A paint atomizer's spindle turns at 20,000 rpm. This part sits on it between the disk and the lower bearing, and throws off paint before it can creep up to the bearing.

Datum: the shaft's axis, and the spindle collar's lower face; heights run downward.

- Spindle seat: martensitic stainless steel, ground to 16.028 to 16.040 mm. The part rests against the collar and ends at 40 mm, where the disk's taper begins.
- A fixed nose with a 45 mm bore surrounds it down to 26 mm. Seal air blows out through the gap.
- The shaft must be held here by hand while nuts are tightened.
- It stays on for good; the bearings come off at the other end.
- It may warm by 40 K, and must not loosen or upset the balance.
- Solvent and paint. 40 a year.

Any screw or key would disturb the balance, so I shrink the part on. It is turned from 304 bar, which stands solvent, with a 16 mm H7 bore. On the given seat that is 0.010 to 0.040 mm tight. Heated to 225 °C the bore grows by about 0.056 mm and drops over.

304 expands more than the shaft: 16 x 7e-6 x 40 K loosens the fit by 0.0045 mm. Spinning opens the bore by roughly 0.001 mm more. Of the loosest pair's 0.010 mm that leaves 0.0045 mm. But roughness flattens under the pressure: with Rz 6 µm in a turned bore and 2 µm on the ground seat it takes about 0.8 x 8 = 6.4 µm, or 0.0064 mm. So with H7 the loosest pair comes loose, by about 0.002 mm. The bore must be made to H6 instead, 16.000 to 16.011 mm: the loosest pair then starts 0.017 mm tight and keeps 0.005 mm. The tightest pair, and so the heating, stay as they are.

The outside is 44 mm, which leaves a 0.5 mm ring for the seal air. Below the nose 14 mm stay in view. There I drill two 8 mm holes, 10 mm deep and opposite each other, so that a tommy bar can hold the shaft and the balance is kept. The lower outer edge has a 3 mm chamfer.

The part in CadQuery (millimetres):

```python
"""Slinger. Shrunk onto the spindle for good; the bearings come off at the other end. A tommy bar in either of two holes holds it while a nut is tightened.

Here z runs upward, and the spindle collar's lower face is z = 9."""

import cadquery as cq

SLINGER_D = 44
SLINGER_FACE = -31
SHAFT_COLLAR_H = 9
SLINGER_BORE = 16
TOMMY_D = 8
TOMMY_H = -22
TOMMY_DEPTH = 10

outer = SLINGER_D / 2
inner = SLINGER_BORE / 2

# Corners (radius, z) of the turned piece, chamfers included
slinger = (
    cq.Workplane("XZ")
    .polyline([
        (inner + 0.5, SLINGER_FACE),
        (outer - 3, SLINGER_FACE),
        (outer, SLINGER_FACE + 3),
        (outer, SHAFT_COLLAR_H - 0.5),
        (outer - 0.5, SHAFT_COLLAR_H),
        (inner + 0.8, SHAFT_COLLAR_H),
        (inner, SHAFT_COLLAR_H - 0.8),
        (inner, SLINGER_FACE + 0.5),
    ])
    .close()
    .revolve(360, (0, 0, 0), (0, 1, 0))
)

# Blind holes that end in the drill's point
tommy_hole = (
    cq.Workplane("XZ", origin=(0, 0, TOMMY_H))
    .polyline([
        (outer, 0),
        (outer, TOMMY_D / 2),
        (outer - TOMMY_DEPTH, TOMMY_D / 2),
        (outer - TOMMY_DEPTH - 0.3 * TOMMY_D, 0),
    ])
    .close()
    .revolve(360, (0, 0, 0), (1, 0, 0))
)
for angle in (30, 210):
    slinger = slinger.cut(tommy_hole.rotate((0, 0, 0), (0, 0, 1), angle))

result = slinger
```
